- Fixed core of a drone's outrunner motor: carries the stator and both shaft bearings on the roof of a pod.
- Datum: the roof's upper face, on the rotor axis.
- Roof: 3 mm thick, 34 mm central hole, four M4 × 10 screws from below on a 44 mm circle at 45 degrees. Four air slots at the same angles on radius 35, each 13 mm wide and 44 degrees long between the centres of its round ends, must stay open.
- Stator: 36 mm bore, from 9 to 27 mm up, bonded, and clocked by a 3 mm pin at radius 22, 0 degrees, which brings its leads over the slot at 135 degrees. Its coils hang down to 5.5 mm from radius 28.5 outwards.
- Bearings: two of 12 × 28 × 8 mm. The lower one's underside is at −1.5, the upper one's top at 28.
- A 92 mm magnet ring spins from 7 mm up.
- Loads: 147 N thrust upwards, 6.4 N m.
- Hot, wet and dusty. 1,600 a year.

Both bearings and the stator must share one axis, so the base is a turned part, in 6061, with vents and holes milled after.

The hub is 35.94 mm across, which leaves a 0.03 mm bond line in the stator. The bond is lightly loaded: 6.4 N m on an 18 mm radius is 356 N, over 2,036 mm² only 0.17 MPa.

The bearing seats are 27.98 mm, a light press, and their middles lie 21.5 mm apart. Between them the bore narrows to 24 mm. Thrust pulls the lower bearing up against that 2 mm shoulder, not out of its seat.

A 54 mm boss lifts the stator to 9 mm. It stays inside the coils and gives the M4 screws 7 mm of thread. Beyond it the flange is only 2.5 mm thick, 3 mm under the coils, with vents that match the roof's. A 1.5 mm spigot centres the base in the pod.

CAD program (build123d, mm):

```python
"""Motor base."""

from math import cos, radians, sin
from build123d import *

EDGE = 0.5  # lead-in chamfers
PIN_PRESS = 0.02  # the seats of ISO 2338 m6 pins are reamed so much under size
BASE_D, BASE_T, BASE_BOSS_D, BASE_PILOT_D, BASE_PILOT = 90, 2.5, 54, 34, 1.5
BASE_TOP, BASE_PCD, VENT_R, VENT_W, VENT_ARC = 28, 44, 35, 13, 44
STATOR_BORE = 36
STATOR_Z = 9
STATOR_PIN = 3
STATOR_PIN_SEAT = STATOR_PIN - PIN_PRESS
BEARING_D = 28
BEARING_W = 8


def polar(r, angle):
    return r * cos(radians(angle)), r * sin(radians(angle))


def half_section(points, axis="Z"):
    """The face to revolve, from (radius, place along the axis) points."""
    return Face(Wire.make_polygon([(r, 0, a) if axis == "Z" else (a, r, 0) for r, a in points]))


MOTOR_HOLES = [polar(BASE_PCD / 2, a) for a in (45, 135, 225, 315)]
SEAT_D = BEARING_D - 0.02  # N7; the rings go in with retaining compound, which holds them when the hub is hot
BASE_WAIST = BEARING_D - 4
HUB_D = STATOR_BORE - 0.06  # bond line
BASE_UPPER = [(HUB_D / 2 - EDGE, BASE_TOP), (HUB_D / 2, BASE_TOP - EDGE), (HUB_D / 2, STATOR_Z), (BASE_BOSS_D / 2, STATOR_Z), (BASE_BOSS_D / 2, BASE_T), (BASE_D / 2 - EDGE, BASE_T), (BASE_D / 2, BASE_T - EDGE), (BASE_D / 2, 0)]
BASE_LOWER = [(BASE_PILOT_D / 2 - 0.1 - EDGE, -BASE_PILOT), (BASE_PILOT_D / 2 - 0.1, EDGE - BASE_PILOT), (BASE_PILOT_D / 2 - 0.1, 0)]


def bearing_seat(mouth, way):
    return [(SEAT_D / 2 + EDGE, mouth), (SEAT_D / 2, mouth + way * EDGE), (SEAT_D / 2, mouth + way * BEARING_W), (BASE_WAIST / 2, mouth + way * BEARING_W)]


def base_vents():
    with BuildSketch() as vents:
        for middle in (45, 135, 225, 315):
            SlotArc(Edge.make_circle(VENT_R, start_angle=middle - VENT_ARC / 2, end_angle=middle + VENT_ARC / 2), VENT_W)
    return vents.sketch


with BuildPart() as base:
    revolve(half_section(BASE_UPPER + BASE_LOWER[::-1] + bearing_seat(-BASE_PILOT, 1) + bearing_seat(BASE_TOP, -1)[::-1]), Axis.Z)
    extrude(base_vents(), amount=BASE_T, both=True, mode=Mode.SUBTRACT)
    with Locations(MOTOR_HOLES):
        Hole(2)
    with Locations((BASE_PCD / 2, 0)):
        Hole(STATOR_PIN_SEAT / 2)

result = base.part
```
